Four sliding rods carry each wheel of a robot up and down in its fork. Here is what one of them meets, with z up from the wheel's axle.

- Foot: an aluminium slider with its top face at z = 62 and a 12 mm bore, 35 mm deep. The slider can be reached from below at z = 15.
- Bush: 14 mm bore, 20 mm long. Its middle moves between z = 80 and 129 along the rod, and stands at 99 when loaded.
- Tube above the bush: 15 mm bore for 19 mm, then a step to 18 mm, on which the rebound sleeve below lands; open at the top during assembly, later plugged. The plug comes down to z = 206 when a rubber buffer on the slider touches the tube, and up to 4 mm lower as the buffer gives.
- A bought guide band, 5.8 mm wide, 15 mm inside and 17.96 outside, has to ride near the rod's top.
- A rebound sleeve, 17 mm outside and 30 mm long, hangs on the rod; its lower end must be at z = 158.
- Load: 625 N sideways at the axle from a kerb.
- Constant sliding in road dirt. 1,600 a year.

Bending and wear set this part. With the bush at z = 129, 625 N makes 81 N m and about 345 MPa in the rod; at the 12 mm foot it is 230 MPa. Alloy steel 42CrMo4 takes that. The sliding length is ground and hard chromed against grit.

The rebound sleeve fixes the head: 158 + 30 puts its underside at z = 188. The head is 17.4 mm across and 10 mm high, so the steel stays clear of the 18 mm tube, and a 6 mm groove keeps the guide band. It ends at z = 198, 8 mm below the plug when the buffer touches, and still 4 mm below it when the buffer has given.

The foot is 11.96 mm and goes down to the seat's floor. A blind M6 thread in its end takes a screw from below, which pulls it home. To keep the rod from turning meanwhile, a hexagon for an 8 mm key is broached into the head, reached through the open tube.

An 8.2 mm bore, 78 mm deep from the top, gives the broach its start and saves 32 g.

CAD program (FreeCAD, mm):

```python
"""Guide rod. It runs in the bush and on the guide band in its head, 72 mm apart unladen and 95 laden; the steel never touches the tube.
A key in the head's hexagon holds it, through the open tube, while the slider's screw is turned."""

import math

import FreeCAD as App
import Part
from FreeCAD import Vector

AXLE_Z = 150
BUMP = 37
CROWN_Z = 390
SLIDER_TOP = 62
TUBE_NUT = (32, 6)
ROD_D, ROD_FOOT_D, ROD_SEAT_DEPTH, ROD_BORE, HEAD_D, HEAD_L = 14, 12, 35, (8.2, 78), 17.4, 10
ROD_HEXAGON = (8.1, 8)  # across flats and deep, for an 8 mm ISO 2936 key
TUBE_BORE = 18
PLUG_L = 3
HEAD_ROOM = 8  # from rod to plug when the buffer touches: twice what the buffer gives
GUIDE_BAND = (15, 17.96, 5.8)
BAND_GROOVE_W = 6
HEAD_Z = CROWN_Z + TUBE_NUT[1] - PLUG_L - HEAD_ROOM - BUMP - HEAD_L - AXLE_Z
PITCH = {2.5: 0.45, 3: 0.5, 4: 0.7, 5: 0.8, 6: 1, 8: 1.25, 12: 1.5}
UP, DOWN = Vector(0, 0, 1), Vector(0, 0, -1)


def chamfered(profile):
    """The corners of a turned profile (r, z, chamfer), with each chamfer as its two ends."""
    points = []
    for before, here, after in zip(profile[-1:] + profile, profile, profile[1:] + profile[:1]):
        p = Vector(here[0], 0, here[1])
        if len(here) > 2:
            points += [p + (Vector(q[0], 0, q[1]) - p).normalize() * here[2] for q in (before, after)]
        else:
            points.append(p)
    return points


def half_section(profile):
    points = chamfered(profile)
    return Part.Face(Part.makePolygon(points + points[:1]))


def holes(places, d, depth, direction=DOWN):
    return [Part.makeCylinder(d / 2, depth, place, direction) for place in places]


def drilled_depth(d, depth):
    return depth + 3 * PITCH[d]


def blind_threads(places, d, depth, direction=DOWN):
    return holes(places, d, depth, direction) + holes(places, d - PITCH[d], drilled_depth(d, depth), direction)


ROD_FOOT_Z, ROD_STEP_Z, ROD_THREAD = SLIDER_TOP - ROD_SEAT_DEPTH, SLIDER_TOP + 0.5, 15  # the screw draws the foot onto the floor of its seat
GUIDE_ROD = [
    (0, ROD_FOOT_Z), (ROD_FOOT_D / 2 - 0.02, ROD_FOOT_Z, 0.6), (ROD_FOOT_D / 2 - 0.02, ROD_STEP_Z), (ROD_D / 2 - 0.03, ROD_STEP_Z, 0.2),
    (ROD_D / 2 - 0.03, HEAD_Z), (HEAD_D / 2, HEAD_Z, 0.3), (HEAD_D / 2, HEAD_Z + HEAD_L, 0.5), (0, HEAD_Z + HEAD_L)]
BAND_Z = HEAD_Z + HEAD_L / 2


def ring(bore, outside, width, z=0):
    base = Vector(0, 0, z)
    return Part.makeCylinder(outside / 2, width, base).cut(Part.makeCylinder(bore / 2, width, base))


def hex_socket(z, across, depth):
    r = across / 2 / math.cos(math.pi / 6)
    corners = [Vector(r * math.cos(i * math.pi / 3), r * math.sin(i * math.pi / 3), z - depth) for i in range(6)]
    return Part.Face(Part.makePolygon(corners + corners[:1])).extrude(Vector(0, 0, depth))


rod = half_section(GUIDE_ROD).revolve(Vector(0, 0, 0), UP, 360)
cutters = blind_threads([Vector(0, 0, ROD_FOOT_Z)], 6, ROD_THREAD, UP)
cutters.append(ring(GUIDE_BAND[0], TUBE_BORE, BAND_GROOVE_W, BAND_Z - BAND_GROOVE_W / 2))
cutters += holes([Vector(0, 0, HEAD_Z + HEAD_L)], *ROD_BORE)
cutters.append(hex_socket(HEAD_Z + HEAD_L, *ROD_HEXAGON))
for cutter in cutters:
    rod = rod.cut(cutter)

result = rod
Part.show(result)
```
